On the right of a 264 kg tracked mower, this part closes the space outside the frame's side plate and holds the outer ends of four wheel axles; 600 are needed a year. With x outward from the plate's outer face, y rearward from the blade axis and z up from the ground, the axles end at x 128 and take M10 bolts: two fixed 130 mm wheels at y -125 and 105, z 100; a 130 mm front idler at y -375, z 100; and a 160 mm rear idler at y 386, z 115, each idler moving 35 mm inward and 10 mm outward. The wheels have 22 mm rims, and hubs 62 mm across and 44 mm wide, both centred on x 90, and the part lies inside the track's loop, with brackets 42 mm wide standing on its top against the plate at y -73 and 205; mud must fall out, and one axle end may push up with 1,800 N.

The plate already forms the inner wall, so the beam needs only a top and an outer wall: one L, laser-cut from 4 mm S235 and folded once. It is 132 mm wide and 65 mm high, and the wall's inner face lands on the axle ends at x 128.

The fixed axles get 11 mm holes. The idlers get slots 11 mm wide with 45 mm of travel. An axle bolt at 1,800 N bears on the wall with 1,800 / (10 × 4) = 45 MPa.

The wheels rise through the top, in openings 50 mm wide. At the fixed wheels these are 165 mm long, where the wheel's chord is 108 mm. At the idlers they run out through the ends, which also lets mud out. The front idler, drawn fully in, clears its opening by less than 1 mm; it stands there only while the track is fitted. A strip 65 mm wide stays whole beside the plate for the brackets' feet. The wall's ends are rounded to 28 mm.

The part in build123d (millimetres):

```python
"""Right track beam. x = 0 is the side plate's outer face, and outward is -x; y and z are as in the brief."""

from build123d import *

CLEAR = {3: 3.4, 4: 4.5, 5: 5.5, 6: 6.6, 8: 9, 10: 11, 12: 13}  # clearance holes
HALF, PLATE = 440, 4
TRACK_X, BEAM_X, BEAM_TOP, BEAM_FOOT = 530, 572, 140, 75
BEAM_ENDS, BEAM_TOP_ENDS, BEAM_END_R = (-434, 420), (-368, 385), 28
OPENING_WIDTH, OPENING_LENGTH, FRONT_OPENING, REAR_OPENING = 50, 165, -285, 262
TRACK_DEPTH, WHEEL_D, IDLER_D = 35, 130, 160
WHEELS = [(y, TRACK_DEPTH + d / 2, d) for y, d in ((-375, WHEEL_D), (-125, WHEEL_D), (105, WHEEL_D), (386, IDLER_D))]
SLOT_IN, SLOT_OUT = 35, 10  # an idler's travel from where it stands; drawn in, the two give the slack to lever the track on
Z = Vector(0, 0, 1)


def outline(corners):
    """A face through corners (x, y), or (x, y, radius) where they are rounded."""
    with BuildSketch() as sketch:
        Polygon(*[c[:2] for c in corners], align=None)
        for x, y, *radius in corners:
            if radius:
                fillet(sketch.vertices().sort_by_distance((x, y, 0))[0], radius[0])
    return sketch.sketch


def span(x0, x1, y0, y1, radius=0):
    """A rectangle between its four sides."""
    return outline([(x, y, radius) if radius else (x, y) for x, y in ((x0, y0), (x1, y0), (x1, y1), (x0, y1))])


def bent(corners, t):
    """The section of a sheet bent at an inner radius of t. One face runs through the corners; the metal lies to its left."""
    points = [Vector(c) for c in corners]
    ways = [(b - a).normalized() for a, b in zip(points, points[1:])]
    near, far = [], []
    for point, before, after in zip(points, ways[:1] + ways, ways + ways[-1:]):
        other = point + Z.cross(before + after) * (t / (1 + before.dot(after)))
        turn = before.cross(after).Z
        radii = [(), ()] if abs(turn) < 1e-9 else [(2 * t,), (t,)] if turn > 0 else [(t,), (2 * t,)]
        near.append((point.X, point.Y, *radii[0]))
        far.append((other.X, other.Y, *radii[1]))
    return outline(near + far[::-1])


def holes(places, d):
    """Round holes in the sketch that is open."""
    with Locations(*places):
        Circle(d / 2, mode=Mode.SUBTRACT)


def axle_holes():
    """Holes for the rollers and slots for the idlers, in the sketch that is open."""
    holes([w[:2] for w in WHEELS[1:3]], CLEAR[10])
    for (y, z, _), out in ((WHEELS[0], -1), (WHEELS[3], 1)):
        with Locations((y + out * (SLOT_OUT - SLOT_IN) / 2, z)):
            SlotCenterToCenter(SLOT_IN + SLOT_OUT, CLEAR[10], mode=Mode.SUBTRACT)


side = -1

width, wall_top = BEAM_X - HALF, BEAM_TOP - 2 * PLATE - 0.5
with BuildPart() as part:
    with BuildSketch(Plane.XZ.offset(-BEAM_TOP_ENDS[1])):
        add(bent([(width, wall_top), (width, BEAM_TOP), (0, BEAM_TOP)], PLATE))
    extrude(amount=BEAM_TOP_ENDS[1] - BEAM_TOP_ENDS[0])
    with BuildSketch(Plane.YZ.offset(width)):
        add(span(*BEAM_ENDS, BEAM_FOOT, wall_top, BEAM_END_R))
        axle_holes()
    extrude(amount=-PLATE)
    with BuildSketch(Plane.XY.offset(BEAM_TOP)):
        for y in [w[0] for w in WHEELS[1:3]] + [FRONT_OPENING - OPENING_LENGTH / 2, REAR_OPENING + OPENING_LENGTH / 2]:
            with Locations((TRACK_X - HALF, y)):
                RectangleRounded(OPENING_WIDTH, OPENING_LENGTH, 20)
    extrude(amount=-PLATE, mode=Mode.SUBTRACT)
    if side < 0:
        mirror(about=Plane.YZ, mode=Mode.REPLACE)

result = part.part
```
